Between the floor plate of a drone's body and the cover that drops over it there is a gap that lets in spray. This part closes it. Measured from the body's centre, the plate's edge is 168 mm out at each of six arms, 149 midway between them and 127 at the nose. The cover's inside wall runs parallel to it, 1.8 mm further out, and, except at its notches for the arms, reaches at least 2 mm below the plate's underside.

The part may sit only under the plate. There it must miss three M3 screw heads, 5.7 mm across and 144.8 mm out at 30, 90 and 150 degrees, four M4 screw heads at each arm, 7.6 mm across, 118 and 154 mm out along the arm and 23 mm to either side of its middle, and four leg feet, 42 x 30 mm, centred at x ±97, y ±70. The cover slides past it at every service. It meets water, sun and farm chemicals. Yearly need: 1,000.

A flat ring of 2 mm EPDM takes up the 2 mm that the cover reaches below the plate. EPDM stands weather and water-based sprays. Its outer edge stands 2.2 mm beyond the plate, which is 0.4 mm more than the gap, so the cover bends and squeezes it as it comes down.

The band is 7 mm wide. That leaves 4.8 mm under the plate for the adhesive, enough to keep the cover from dragging it off. Round notches of 3.2 mm radius in its inner edge clear the M3 screw heads and leave 3.2 mm of rubber outside them. The leg feet pass just inside the band, whose inner edge is eased where they come closest.

Beside the nose, at x ±57.1, y -144.9, a plain band would overlap two of the M4 heads by 2.9 mm, so they would clamp on rubber instead of the plate. The inner edge has a round notch of 4.2 mm radius at each of these two places, which clears the head by 0.4 mm and leaves 3.7 mm of rubber outside it.

One piece has no joints to leak at the corners. A steel-rule die cuts it from self-adhesive sheet in one stroke, and that die is cheap enough for 1,000 a year.

CAD program (build123d, mm):

```python
"""Rim gasket. It is bonded under the lower plate's rim, and its edge presses on the canopy's skirt."""

import math
from build123d import *

LOBE_R, LOBE_HALF = 172, 26
BAY_R, BAY_HALF = 153, 25
NOSE_R, NOSE_HALF, NOSE_LOBE_HALF = 131, 29, 28  # the deeper bay in front, and the lobes' half width toward it
CANOPY_ROUND = 8
GASKET_T, GASKET_INSET, GASKET_W = 2, 1.8, 7
POST_ANGLES = (30, 90, 150)
POST_R = BAY_R - 8.2
ROOT_BOLT_X, ROOT_BOLT_Y = 154, 23  # an arm's outer M4 screws, along the arm and to either side
LEG_X = 94
LEG_Y = 70
FLANGE_SIZE = (42, 30, 5.5)
FLANGE_X = 3


def sin(degrees):
    return math.sin(math.radians(degrees))


def cos(degrees):
    return math.cos(math.radians(degrees))


def polar(radius, angle, across=0):
    return radius * cos(angle) - across * sin(angle), radius * sin(angle) + across * cos(angle)


def outline(points, plane=Plane.XY, radius=0, grow=0):
    """A closed sketch through points, moved outward by grow, its corners rounded."""
    with BuildSketch(plane) as sketch:
        Polygon(*points, align=None)
        if grow:
            offset(amount=grow, kind=Kind.INTERSECTION)
        if radius:
            fillet(sketch.vertices(), radius)
    return sketch.sketch


def both_sides(points):
    return [*points, *[(-x, y) for x, y in reversed(points)]]


def star(lobe_r=LOBE_R):
    """The body's plan: a lobe at each arm, and a bay between each two."""
    corners = [polar(r, a + turn, s * half) for a in (-60, 0, 60) for r, turn, half in ((lobe_r, 0, LOBE_HALF), (BAY_R, 30, BAY_HALF)) for s in (-1, 1)]
    return both_sides([(NOSE_HALF, -NOSE_R), polar(lobe_r, -60, -NOSE_LOBE_HALF), *corners[1:-1]])


with BuildPart() as gasket:
    with BuildSketch():
        add(outline(star(), radius=CANOPY_ROUND - GASKET_INSET, grow=-GASKET_INSET))
        add(outline(star(), grow=-GASKET_INSET - GASKET_W), mode=Mode.SUBTRACT)
        with Locations([polar(POST_R, a) for a in POST_ANGLES]):
            Circle(3.2, mode=Mode.SUBTRACT)
        with Locations(both_sides([polar(ROOT_BOLT_X, -60, -ROOT_BOLT_Y)])):  # the two M4 heads beside the nose
            Circle(4.2, mode=Mode.SUBTRACT)
        with GridLocations(2 * (LEG_X + FLANGE_X), 2 * LEG_Y, 2, 2):
            RectangleRounded(FLANGE_SIZE[0] + 2.5, FLANGE_SIZE[1] + 1, 4.5, mode=Mode.SUBTRACT)
    extrude(amount=GASKET_T)

result = gasket.part
```
